- Joins the top of a haptic arm's forearm tube to the rod that drives it.
- Origin: the rod's pivot. x runs to the rear, y up along the tube, z along the pivot.
- Tube: 12.7 mm outside, 2 mm wall, its axis at x -18. It comes from below and ends at y 3.5, with a 2 mm cross hole along z at y -1.5.
- Rod end: an eye of 6.5 mm radius, 7 mm wide, with two flanged bearings of 4 mm bore and 12.5 mm flanges. With its shims it is 10 mm wide.
- Pivot pin: 3.98 mm across, 18 long.
- The rod leaves to the rear and swings from 13° below x to 62° above.
- Load: up to 230 N along the rod, either way.
- Lab air; quantity 30 a year.

The rod's swing of 75° settles the form: two ears that point to the rear, with a slot open above, below and behind. The slot is 10.1 mm wide, which leaves 0.1 mm beside the shimmed eye. It ends 8.5 mm from the pivot, 2 mm clear of the eye.

The ears are 4.45 mm thick. Half of 230 N on a 4 mm pin presses on each hole with 6.5 MPa, so 6061-T6 has ample strength.

The sleeve is 19 mm across and 13 mm high, bored to 12.8 mm for a bonded tube. The bore stops after 10 mm, and 3 mm is left above it. A 2 mm cross hole takes a pin that sets the fork's height on the tube and keeps the ears in the arm's plane.

At 30 a year it is milled from bar. The slot's inside corners have a 3.2 mm radius, so a 6 mm cutter can make them.

The model, in build123d:

```python
"""Top fork."""

import math
from build123d import *

LEAD_IN = 0.3
GLUE_GAP = 0.1
CROSS_PIN = 2  # a spring pin clocks each bonded joint and sets its length
DRILL_POINT = 0.3  # of the diameter
PIVOT_BEARING = (4, 11, 4, 12.5, 1)
SHIM_T = 0.5
EYE_W = 7
TUBE_D = 12.7
EYE_R = 6.5
FORK_D = 19
FORK_OFFSET = 18
FORK_GAP = EYE_W + 2 * (PIVOT_BEARING[4] + SHIM_T) + 0.1
ELBOW_SLEEVE, TOP_SLEEVE, TOP_SOCKET = (-12, 14), 13, 10
FLIP = Rot(180, 0, 0)


def polar(r, angle, about=(0, 0)):
    return (about[0] + r * math.cos(math.radians(angle)), about[1] + r * math.sin(math.radians(angle)))


def turned(point, angle):
    return tuple(Vector(*point).rotate(Axis.Z, angle))[:2]


def seat(at, way=(0, 0, 1)):
    """A place on a face; its z points out of the material."""
    return Plane(tuple(at), z_dir=tuple(way)).location


def outline(points):
    """A polygon that faces up, whichever way its corners run."""
    points = [tuple(p) for p in points]
    if sum(a[0] * b[1] - a[1] * b[0] for a, b in zip(points, points[1:] + points[:1])) < 0:
        points.reverse()
    return Face(Wire.make_polygon(points))


def disc(r, at=(0, 0)):
    return Pos(*at) * Face(Wire.make_circle(r))


def strip(x0, x1, y0, y1, angle=0):
    return outline([turned(p, angle) for p in ((x0, y0), (x1, y0), (x1, y1), (x0, y1))])


def tangent(point, r, side, about=(0, 0)):
    """Where a line from the point touches the circle."""
    x, y = point[0] - about[0], point[1] - about[1]
    return polar(r, math.degrees(math.atan2(y, x) + side * math.acos(r / math.hypot(x, y))), about)


def nosed(points, r, about=(0, 0)):
    """A polygon, anticlockwise, that closes round a circle."""
    start, end = tangent(points[-1], r, 1, about), tangent(points[0], r, -1, about)
    a0, a1 = (math.degrees(math.atan2(p[1] - about[1], p[0] - about[0])) for p in (start, end))
    run = [end, *points, start]
    return Face(Wire([*(Edge.make_line(p, q) for p, q in zip(run, run[1:])), Edge.make_three_point_arc(start, polar(r, a0 + (a1 - a0) % 360 / 2, about), end)]))


def merged(*faces, less=(), within=None):
    with BuildSketch() as sketch:
        for face in faces:
            add(face)
        for face in less:
            add(face, mode=Mode.SUBTRACT)
        if within:
            add(within, mode=Mode.INTERSECT)
    return sketch.sketch.face()


def rounded(face, r, inside=False):
    """The face with its outside corners rounded, or its inside ones."""
    corners = []
    for vertex in face.vertices():
        at = Vector(vertex)
        ways = [e.tangent_at(0) if (e.position_at(0) - at).length < 1e-4 else -e.tangent_at(1) for e in face.edges() if min((e.position_at(k) - at).length for k in (0, 1)) < 1e-4]
        if len(ways) == 2 and (middle := ways[0] + ways[1]).length > 0.1 and face.is_inside(at + middle.normalized() * 0.05) != inside:
            corners.append(vertex)
    return face.fillet_2d(r, corners)


def slab(face, z0, z1, mode=Mode.ADD, on=Plane.XY):
    """Extrudes a sketch between two heights over a plane."""
    extrude(on.offset(z0) * face, z1 - z0, dir=on.z_dir, mode=mode)


def bored(seats, d, depth, lead=0, point=False):
    mouth = [(d / 2 + lead, 0), (d / 2, -lead)] if lead else [(d / 2, 0)]
    tool = Solid.revolve(Plane.XZ * outline([(0, 0), *mouth, (d / 2, -depth), (0, -depth - point * DRILL_POINT * d)]), 360, Axis.Z)
    add([place * tool for place in seats], mode=Mode.SUBTRACT)


def cross_holes(*seats):
    """Holes right through, for spring pins; each seat is the middle of its pin."""
    bored([s * Pos(0, 0, 15) for s in seats], CROSS_PIN, 30)


FORK_PINS = [Pos(-FORK_OFFSET, sum(ELBOW_SLEEVE) / 2), Pos(-FORK_OFFSET, (TOP_SOCKET - TOP_SLEEVE) / 2)]
y0 = -TOP_SLEEVE / 2
y1 = TOP_SLEEVE / 2
ear = EYE_R
width = FORK_D
socket = TOP_SOCKET
gap = FORK_GAP
bore = PIVOT_BEARING[0]
pin = FORK_PINS[1]

r, root = FORK_D / 2, FORK_D / 2 - FORK_OFFSET
plan = merged(disc(r, (-FORK_OFFSET, 0)), strip(-FORK_OFFSET, 20, -r, r))
if width > FORK_D:
    step = [(root - 7, r), (root - 1.5, width / 2), (20, width / 2)]
    plan = rounded(merged(plan, outline(step + [(x, -z) for x, z in step[::-1]])), 3.2, inside=True)
with BuildPart() as piece:
    slab(merged(strip(-FORK_OFFSET - r, root - 1.5, y0, y1), nosed([(root - 1.5, y1), (root - 1.5, y0)], ear)), -width / 2, width / 2)
    slab(merged(plan, less=[rounded(strip(root, 30, -gap / 2, gap / 2), 3.2)]), -20, 20, Mode.INTERSECT, Plane.XZ)
    bored([seat((-FORK_OFFSET, y0, 0), (0, -1, 0))], TUBE_D + GLUE_GAP, socket, LEAD_IN)
    bored([side * Pos(0, 0, width / 2) for side in (Location(), FLIP)], bore, width / 2, LEAD_IN)
    cross_holes(pin)

result = piece.part
```
